A toy robot's right fist is split into a back and a palm; this is the back. The fist is closed, carries nothing, and turns all the way round at the wrist by hand, with some friction.

Datum: the centre of the forearm's end face, on the seam. The forearm's end wall is 1.6 mm thick with a 7.25 mm hole. Inside it lies a rubber ring, 7 mm bore and 1 mm cord, to be squeezed to 0.75 mm. The palm's edge runs 33.5 mm down and is 23 mm wide. It has a 4.3 mm seat, 1.2 deep, 6 mm below the datum, with a 2 mm screw coming through, and an opening about 9 mm high across the fingers at 16 mm. A 1.2 mm guard plate covers your outer face down to 17 mm. Worst load: 6.4 N at the fingertips, from a child forcing the elbow. We make 100,000 a year.

The wrist needs a flanged peg that can't be pushed through a closed hole. Since the forearm closes round it too, I can mould half the peg in one piece with the fist, in ABS.

The peg is 7 mm thick. Its flange, 9.6 mm wide and 1.4 thick, starts 1.6 + 0.75 = 2.35 mm above the datum, so closing the forearm squeezes the ring. A 4 mm core leaves 1.5 mm of wall. With both halves closed, 6.4 N × 33.5 mm gives 214 / 30 = 7 MPa there, if the load runs along the seam. Nothing bonds the halves, so with the fist turned a quarter each bends alone: 214 / (2 × 6.1) = 18 MPa, still under half of the 40 MPa or so at which ABS yields.

The fist is a shell of 1.8 mm, with about 1 mm left under the grooves and 1.4 mm at the bevelled edges of its sides. For this the hollow follows the knuckles at their full size. Set off from the fist's smaller end sections, it would leave 3.2 mm at the back and up to 4.5 mm at the knuckles, which would leave sink marks and cool slowly. One boss crosses the seam by 1.2 mm into the palm's seat, places the halves near the wrist and takes the screw from the palm side, out of sight. Being round, it can't stop them turning on it: even in the forearm's hole, the peg's 0.25 mm of play would let the fingertips step by 0.9 mm. So a rib runs from side wall to side wall 26 mm below the datum and reaches 1.2 mm across the seam, where its ends stand 0.1 mm clear of the palm's side walls. With 0.05 mm of play each way at the boss, 20 mm from the rib and 27.5 mm from the fingertips, the step is 0.15 × 27.5 / 20 − 0.05 = 0.16 mm. The rib meets the back's own walls edge on, so it doesn't thicken them. It is 0.8 mm thick at its free edge and 1 mm at its root, little more than half the wall, against sink marks. Four fingers of 5.8 mm are parted by grooves about 0.8 mm deep. I keep these to the last 5.5 mm, clear of the guard plate. A shallow channel carries on the palm's opening.

The model, in CadQuery:

```python
"""Right fist back. Y runs up the arm, and the datum, the centre of the forearm's end face, is at (0, -72, 0); the finished part's outside faces -Z."""

import math
import cadquery as cq

WALL = 1.6
FINE_DRAFT = 0.6  # bosses and bores
PILOT_D, BOSS_D = 1.6, 4.2
SPIGOT = 1.2  # a boss enters its tube by SPIGOT
WRIST_GAP = 0.75
WRIST_Y = -72
WRIST_D, WRIST_FLANGE_D = 7, 9.6
FIST = [(-85, 12.3), (-75, 8.2), (-72.2, 6), (-72.05, 0)]  # up the arm, out from the seam
KNUCKLES = [(-105.5, 0), (-104.6, 4.6), (-103.4, 7.6), (-101.2, 8), (-100, 9.9), (-96.4, 12), (-94.6, 11.4)]  # of the back, before its plate
FINGER, FINGER_GROOVE, GRIP_Y, HAND_SCREW = 5.8, 0.8, -88, (0, -78)
HAND_RIB_Y, HAND_RIB_HALF = -98, 9.67  # the rib that keeps the halves from turning on their boss; half its length in the palm, 0.1 clear of each side wall


def slope(degrees):
    return math.tan(math.radians(degrees))


def prism(x0, x1, y0, y1, z0, z1, draft=FINE_DRAFT):
    """An oblong block, true at z0, that narrows toward z1; a negative draft widens it."""
    less = 2 * (z1 - z0) * slope(draft)
    return (
        cq.Workplane("XY", origin=((x0 + x1) / 2, (y0 + y1) / 2, z0))
        .rect(x1 - x0, y1 - y0)
        .workplane(offset=z1 - z0)
        .rect(x1 - x0 - less, y1 - y0 - less)
        .loft(ruled=True)
    )


def boss(top):
    """The screw's boss, which widens from its end up to top."""
    high = top + SPIGOT
    return cq.Workplane(obj=cq.Solid.makeCone(
        BOSS_D / 2, BOSS_D / 2 + high * slope(FINE_DRAFT), high, cq.Vector(*HAND_SCREW, -SPIGOT), cq.Vector(0, 0, 1)))


def rib(half_length, top):
    return prism(-half_length, half_length, HAND_RIB_Y - 0.4, HAND_RIB_Y + 0.4, -SPIGOT, top, -FINE_DRAFT)


def lying(d, y, length):
    """A cylinder that lies across the pull, its seam on the hidden side."""
    return cq.Workplane(cq.Plane((0, y, 0), (0, 0, -1), (0, 1, 0))).circle(d / 2).extrude(length)


def drum(d, y0, y1):
    """A round collar along Y that lies in the parting, its two faces drafted."""
    return lying(d, y0 - 1, y1 - y0 + 2).intersect(prism(-d, d, y0, y1, -1, d))


def eased(points, soft=1.2):
    """A curve along a run of facets, each corner eased over about twice soft."""
    poles = [points[0]]
    for a, b, c in zip(points, points[1:], points[2:]):
        poles += [b + (a - b) * min(soft / (a - b).Length, 1 / 3), b, b + (c - b) * min(soft / (c - b).Length, 1 / 3)]
    poles.append(points[-1])
    # The points of the uniform cubic B-spline at its knots
    inner = [(a + b * 4 + c) * (1 / 6) for a, b, c in zip(poles[1:-1], poles[2:-1], poles[3:-1])]
    inner[0] += (poles[1] - poles[2]) * (1 / 12)
    inner[-1] += (poles[-2] - poles[-3]) * (1 / 12)
    through = [poles[0], *inner, poles[-1]]
    return cq.Edge.makeSpline(
        through,
        tangents=[(poles[1] - poles[0]) * 3, (poles[-1] - poles[-2]) * 3],
        parameters=[float(i) for i in range(len(through))],
        scale=False,
    )


def inside(rows, inset):
    """The two end rows of a body, moved so far inside it."""
    a, b = rows
    facets = [(q1 - p0).cross(p1 - q0).normalized() for p0, p1, q0, q1 in zip(a, a[1:], b, b[1:])]
    net = []
    for row, other in ((a, b), (b, a)):
        outward = (row[-1] - row[0]).cross(row[(len(row) - 1) // 2] - row[0]).normalized()
        if outward.dot(row[0] - other[0]) < 0:
            outward = outward * -1
        moved = []
        for j, point in enumerate(row):
            normals = facets[max(j - 1, 0):j + 1] + [outward] * 2
            shift = cq.Vector(0, 0, 0)
            for _ in range(8):
                steps = [n * (-inset - n.dot(shift)) for n in normals]
                shift = shift + sum(steps, cq.Vector(0, 0, 0)) * (1 / len(normals))
            p = point + shift
            moved.append(p - outward * (outward.dot(p - row[0]) + inset))
        net.append(moved)
    return net


def hull(rows, below=-0.6):
    """A half body through rows of points, each from seam to seam. It reaches a little past the seam, down to below."""
    net = [list(row) for row in rows]
    for row in net:
        for j, k in ((0, 1), (-1, -2)):
            row[j] = row[j] + (row[k] - row[j]) * ((below - row[j].z) / (row[k].z - row[j].z))
    curves = [eased(row) for row in net]
    faces = [cq.Face.makeRuledSurface(a, b) for a, b in zip(curves, curves[1:])]
    for row, curve in ((net[0], curves[0]), (net[-1], curves[-1])):
        faces.append(cq.Face.makeFromWires(cq.Wire.assembleEdges([curve, cq.Edge.makeLine(row[-1], row[0])])))
    rim = [row[0] for row in net] + [row[-1] for row in reversed(net)]
    faces.append(cq.Face.makeFromWires(cq.Wire.makePolygon(rim, close=True)))
    return cq.Workplane(obj=cq.Solid.makeSolid(cq.Shell.makeShell(faces)))


def fist_rows():
    """Across the four fingers; between them and at both ends the section draws in."""
    def row(x, less, all_round=0.0, fall=0.0):
        net = []
        for y, z in KNUCKLES + FIST:
            toward = complex(GRIP_Y - y, -z) / abs(complex(GRIP_Y - y, z)) * (less * (y <= KNUCKLES[3][0]) + all_round * (y < WRIST_Y - 1))
            net.append(cq.Vector(x + fall * (z + toward.imag), y + toward.real, z + toward.imag))
        return net
    rows = [row(-2 * FINGER, 0, 1.5, 0.03), row(1.6 - 2 * FINGER, 0)]
    for k in (-1, 0, 1):
        rows += [row(k * FINGER - 0.7, 0), row(k * FINGER, FINGER_GROOVE), row(k * FINGER + 0.7, 0)]
    return rows + [row(2 * FINGER - 1.6, 0), row(2 * FINGER, 0, 1.5, -0.03)]


def fist():
    """Back of the fist, with half of the wrist's flanged peg."""
    grip = [(-5, -1), (-3, 1.2), (2.5, 1.2), (4.2, -1)]
    tunnel = cq.Workplane("YZ", origin=(-20, 0, 0)).polyline([(GRIP_Y + y, z) for y, z in grip]).close().extrude(40)
    flange = WRIST_Y + WALL + WRIST_GAP

    # The back's hollow follows the knuckles at their full size, so that its wall is even
    ends = [[cq.Vector(s * (2 * FINGER - 0.03 * z), y, z) for y, z in KNUCKLES + FIST] for s in (-1, 1)]
    inset = WALL + 0.2
    room = hull(inside(ends, inset), -0.6 - 0.2 * inset).cut(boss(40)).cut(rib(12, 20))

    # Pilot hole with a lead-in
    deep = 8.5
    bore = PILOT_D + 0.06
    pilot = (
        cq.Workplane("XZ", origin=(*HAND_SCREW, 0))
        .polyline([
            (0, -SPIGOT - 0.1),
            ((PILOT_D + 0.7) / 2, -SPIGOT - 0.1),
            (bore / 2, -SPIGOT + 0.3),
            (bore / 2 - deep * slope(FINE_DRAFT), -SPIGOT + deep),
            (0, -SPIGOT + deep),
        ])
        .close()
        .revolve(360, (0, 0, 0), (0, 1, 0))
    )

    upper = cq.Workplane("XY", origin=(0, GRIP_Y, 0)).box(60, 80, 40, centered=(True, True, False))
    return (
        hull(fist_rows())
        .union(drum(WRIST_D, WRIST_Y - 1, flange + 0.5))
        .union(drum(WRIST_FLANGE_D, flange, flange + 1.4))
        .cut(room)
        .cut(tunnel)
        .cut(lying(WRIST_D - 3, WRIST_Y - 2.2, 8))
        .intersect(upper)
        .union(boss(1))  # boss and rib reach across the seam
        .union(rib(HAND_RIB_HALF, 1))
        .cut(pilot)
    )


result = fist().mirror("XY")
```
